This wheel takes the first reduction, 5:1, in a servo's gearbox. A motor pinion drives it at 9 mm centres: 10 teeth, module 0.3, 20° pressure angle, profile shift +0.4. The tooth force is 12.7 N at stall, and the wheel turns at up to 2,200 rpm in both directions.

It passes its torque to a steel pinion pressed into its middle, with 11 teeth of module 0.3 and shift +0.4. At the joint those teeth are shortened to 3.7 mm across and end at a shoulder.

Count heights from the bush flange that the gear runs on. The next wheel can come down to 1.65 mm. The gear floats 0.2 mm and should still keep 0.25 mm clear. It runs in grease, but water may get in: it mustn't rust, and we want no coating to wear off and no hardening step. Keep it under 1 g. Yearly need: 20,000.

Height comes first: 1.65 less 0.2 of float and 0.25 of clearance leaves a 1.2 mm wheel. On that face the tooth roots see 12.7 / (1.2 × 0.3 × 0.3) = 118 MPa. Titanium grade 2 yields at about 275 MPa, so it needs no hardening. It doesn't rust, and the wheel weighs about 0.9 g where steel would weigh 1.5 g.

Fifty teeth give the 5:1 and the 9 mm centres. A shift of -0.4 matches the pinion's +0.4, and 0.03 mm is taken off the teeth as backlash.

The blank is turned, broached and hobbed. The broached hole copies the pinion's shortened teeth with 0.01 mm of press, so teeth carry the torque instead of friction. A cone at its mouth centres the pinion. The flat lower face runs against the bush's flange, which keeps the wheel up against the pinion's shoulder.

CAD program (CadQuery, mm):

```python
"""First wheel."""

import math
import cadquery as cq

PRESSURE_ANGLE, SHIFT = 20, 0.4
FIRST_WHEEL = (0.3, 50, -SHIFT, 0.03)
FIRST_PINION = (0.3, 11, SHIFT, 0)
FIRST_FACE = 1.2
FIRST_STUB = (3.7, 2.75)
STUB_PRESS, EDGE = 0.01, 0.1


def turned(points):
    """Half section (radius, height) of a round piece, to revolve about Z."""
    return cq.Workplane("XZ").polyline(points).close()


def bore_of(wall):
    """The room inside a stepped bore whose wall runs through these (radius, height)."""
    return turned([(0, wall[0][1]), *wall, (0, wall[-1][1])]).revolve(360, (0, 0), (0, 1))


def drill_point(d):
    """Length of a 118 degree drill's point."""
    return d / 2 / math.tan(math.radians(59))


def tip_diameter(gear):
    module, teeth, shift, _ = gear
    return module * (teeth + 2 + 2 * shift)


def toothed(gear):
    """Outline of a spur gear, with a gap on +X."""
    module, teeth, shift, thinned = gear
    angle = math.radians(PRESSURE_ANGLE)
    base, tip = module * teeth / 2 * math.cos(angle), tip_diameter(gear) / 2
    root, foot = tip - 2.25 * module, tip - 2 * module
    pitch = 2 * math.pi / teeth

    def half_tooth(r):
        roll = math.acos(base / max(r, base))
        return (math.pi / 2 + 2 * shift * math.tan(angle) - thinned / module) / teeth + math.tan(angle) - angle - math.tan(roll) + roll

    def polar(r, a):
        return r * math.cos(a), r * math.sin(a)

    radii = [foot + (tip - foot) * k / 4 for k in range(5)]
    outline = cq.Workplane("XY").moveTo(*polar(foot, pitch / 2 - half_tooth(foot)))
    for k in range(teeth):
        middle = (k + 0.5) * pitch
        rising, falling = ([polar(r, middle + side * half_tooth(r)) for r in radii] for side in (-1, 1))
        outline = (
            outline.spline(rising[1:], includeCurrent=True)
            .threePointArc(polar(tip, middle), falling[-1])
            .spline(falling[-2::-1], includeCurrent=True)
            .threePointArc(polar(root, middle + pitch / 2), polar(foot, middle + pitch - half_tooth(foot)))
        )
    return outline.close()


def stub_hole(pinion, stub, depth):
    """The toothed hole in a wheel that takes its pinion's shortened teeth, tight on their tips and flanks."""
    teeth = toothed((*pinion[:3], STUB_PRESS)).extrude(depth)
    return teeth.intersect(cq.Workplane("XY").circle((stub[0] - STUB_PRESS) / 2).extrude(depth))


def stub_lead_in(stub, top):
    """The cone at the mouth of that hole, which centres the pinion for the press."""
    mouth = stub[0] + EDGE
    return bore_of([(mouth / 2, top), (EDGE, top - drill_point(mouth - 2 * EDGE))])


gear = FIRST_WHEEL
face = FIRST_FACE
own_pinion = FIRST_PINION
stub = FIRST_STUB

result = (
    toothed(gear)
    .extrude(face)
    .cut(stub_hole(own_pinion, stub, face))
    .cut(stub_lead_in(stub, face))
)
```
